This closes the rear frame of a forestry mulcher from below. It is also the floor of the 235-litre fuel tank and of the open winch bay behind the tank.

The datum is the lower edge of the tail plate's front face. The frame's side plates stand 910 mm apart, and their lower edges run forward from there: 110 mm down at 340 mm, 190 mm down at 660 mm, then level to 875 mm. Upright walls meet the floor at 220 mm (winch bay to tank) and at 672 mm (front of the tank).

Chips and rain collect in the winch bay, so it needs a cleaning opening. The cover for it takes three M10 screws, 76 mm down the slope from the datum, one on the centre line and one 228 mm to each side. It is 600 mm wide and lies against the underside from 50 to 340 mm down the slope. Stumps strike the underside. 40 a year.

One sheet that follows the side plates' edges needs only two bends, of about 4° and 14°, and puts no cross seam in the tank floor. It is 10 mm S355, laser-cut and bent on the brake with a 25 mm inner radius. Fuel alone would not need that: a head of 0.67 m presses with about 6 kPa, or some 8 MPa of stress between the tank's two walls. The thickness is there for stumps.

All openings stay in the winch bay, behind the 220 mm wall, so the tank floor is unbroken. The cleaning opening is 540 × 119 mm and ends about 8 mm short of that wall, close to the lowest point, where chips gather. The three M10 holes are tapped straight into the plate.

Two slits of 10 × 110 mm near the side plates let water out. They lie up the slope, so the last 30 mm or so drains only past the cover or with it off.

CAD program (CadQuery, mm):

```python
"""Belly plate.

x to the right, y forward, z up; the origin lies on the floor under the rear axle.
The datum, the lower edge of the tail plate's front face, is at y = -1220, z = 1158.
"""

import cadquery as cq


def grid(us, vs):
    return [(u, v) for u in us for v in vs]


SIDES = (1, -1)  # right, left
TAIL_Y, TAIL_T, FRAME_X, FRAME_T = -1250, 30, 475, 20
INSIDE_X = FRAME_X - FRAME_T
BELLY = [(TAIL_Y + TAIL_T, 1158), (-880, 1048), (-560, 968), (-345, 968)]
BELLY_T = 10
BEND_R = 25  # inside the bends
HATCH_X = 300
HATCH_V = (50, 340)
HATCH_BOLT_V = 76
HATCH_BOLTS = grid((-228, 0, 228), [HATCH_BOLT_V])
DRAIN_SLIT = (402, 5, 15, 125)


def shifted(point, direction, distance):
    """The (y, z) point at a distance from another."""
    p = cq.Vector(*point) + direction.normalized() * distance
    return (p.x, p.y)


# The bent sheet: its section runs forward along the underside and back along the top
normals = [cq.Vector(a[1] - b[1], b[0] - a[0]).normalized() for a, b in zip(BELLY, BELLY[1:])]
bends = []
for p, m, n in zip(BELLY[1:-1], normals, normals[1:]):
    middle = (m + n).normalized()
    centre = shifted(p, middle, (BEND_R + BELLY_T) / middle.dot(m))
    bends.append((centre, m, middle, n))

profile = cq.Workplane("YZ", origin=(-INSIDE_X, 0, 0)).moveTo(*BELLY[0])
for centre, m, middle, n in bends:
    start, mid, end = [shifted(centre, d, -(BEND_R + BELLY_T)) for d in (m, middle, n)]
    profile = profile.lineTo(*start).threePointArc(mid, end)
profile = profile.lineTo(*BELLY[-1]).lineTo(*shifted(BELLY[-1], normals[-1], BELLY_T))
for centre, m, middle, n in reversed(bends):
    start, mid, end = [shifted(centre, d, -BEND_R) for d in (n, middle, m)]
    profile = profile.lineTo(*start).threePointArc(mid, end)
plate = profile.lineTo(*shifted(BELLY[0], normals[0], BELLY_T)).close().extrude(2 * INSIDE_X)

# The rear facet: u is x, and v runs forward from the datum
(y0, z0), (y1, z1) = BELLY[:2]
face = cq.Plane(origin=(0, y0, z0), xDir=(1, 0, 0), normal=(0, z0 - z1, y1 - y0))

v0, v1 = HATCH_BOLT_V + 25, HATCH_V[1] - 120
window = (
    cq.Sketch()
    .push([(0, (v0 + v1) / 2)])
    .rect(2 * (HATCH_X - 30), v1 - v0)
    .reset()
    .vertices()
    .fillet(20)
)

x, half, low, high = DRAIN_SLIT
slits = (
    cq.Sketch()
    .push([(s * x, (low + high) / 2) for s in SIDES])
    .rect(2 * half, high - low)
    .reset()
    .vertices()
    .fillet(half - 1)
)

result = (
    plate
    .copyWorkplane(cq.Workplane(face))
    .placeSketch(window, slits)
    .cutBlind(BELLY_T)
    .copyWorkplane(cq.Workplane(face))
    .pushPoints(HATCH_BOLTS)
    .circle(10 / 2)
    .cutBlind(BELLY_T)
)
```
